At the rear of a servo's shaft, one part clamps the bearing's inner ring and carries the holder of the encoder's magnet. The ring's rear face is the datum.

- Inner ring: 20 mm bore, 23.8 mm land. The shields outside it must stay free.
- Shaft: ends 2 mm inside the ring, with three M2.5 threads on a 14 mm circle. The screws are 8 mm long and need at least 3.5 mm of thread. The clamp must still pull tight when the inner rings of both bearings are 0.12 mm narrow.
- Magnet holder: a pressed stem, 5.03 mm across and 3 mm long, on the axis.
- Pull on the shaft: up to 320 N.
- The part must not disturb the magnet's field.
- 1,500 a year.

Stainless 303 is strong enough for the clamp and practically non-magnetic. The disc is turned with pilot, clamping face and bore in one chucking, which centres the magnet on the bearing; the screw holes are drilled in a jig.

The disc is 23.5 mm across, within the ring's land. Its 2 mm thickness leaves the screws 8 - 2 - 2 = 4 mm of thread. The 320 N pull is about 107 N a screw.

A 19.95 mm pilot centres it in the bearing. At 1.2 mm long, it stops 0.8 mm from the shaft, far more than the 0.24 mm that two narrow rings can take up, so the screws always pull on the ring.

Disc and pilot together give a 5 mm bore 3.2 mm long, enough for the whole stem with a 0.03 mm press. The screw holes are 2.9 mm, so the pilot alone sets the position.

The model, in build123d:

```python
"""Shaft retainer."""

import math
from build123d import *

LEAD_IN = 0.3
M2_5_CLEAR = 2.9
ABUT_D = 23.5  # whatever bears on an inner ring
RETAINER_T, PILOT_D, PILOT_L = 2, 19.95, 1.2
RETAINER_PCD = 14
RETAINER_SCREWS = 3
STEM_D = 5


def circle_of(pcd, count, start=0):
    return [(pcd / 2 * math.cos(a), pcd / 2 * math.sin(a)) for a in (math.radians(start + 360 * k / count) for k in range(count))]


RETAINER_AT = circle_of(RETAINER_PCD, RETAINER_SCREWS)
RETAINER_SECTION = [
    (STEM_D, RETAINER_T, LEAD_IN), (ABUT_D, RETAINER_T, LEAD_IN), (ABUT_D, 0), (PILOT_D, 0), (PILOT_D, -PILOT_L, LEAD_IN), (STEM_D, -PILOT_L)]


def chamfered(corners):
    """The corners of a half section as (radius, station), each chamfer drawn out."""
    points = [Vector(c[0] / 2, c[1]) for c in corners]
    out = []
    for k, (corner, p) in enumerate(zip(corners, points)):
        beside = (points[k - 1], points[(k + 1) % len(points)])
        out += [p + (q - p).normalized() * corner[2] for q in beside] if len(corner) > 2 else [p]
    return [(p.X, p.Y) for p in out]


def half_section(corners):
    with BuildSketch(Plane.XZ) as sketch:
        Polygon(*chamfered(corners), align=None)
    return sketch.sketch


with BuildPart() as retainer:
    revolve(half_section(RETAINER_SECTION), Axis.Z)
    with Locations(*RETAINER_AT):
        Hole(M2_5_CLEAR / 2)

result = retainer.part
```
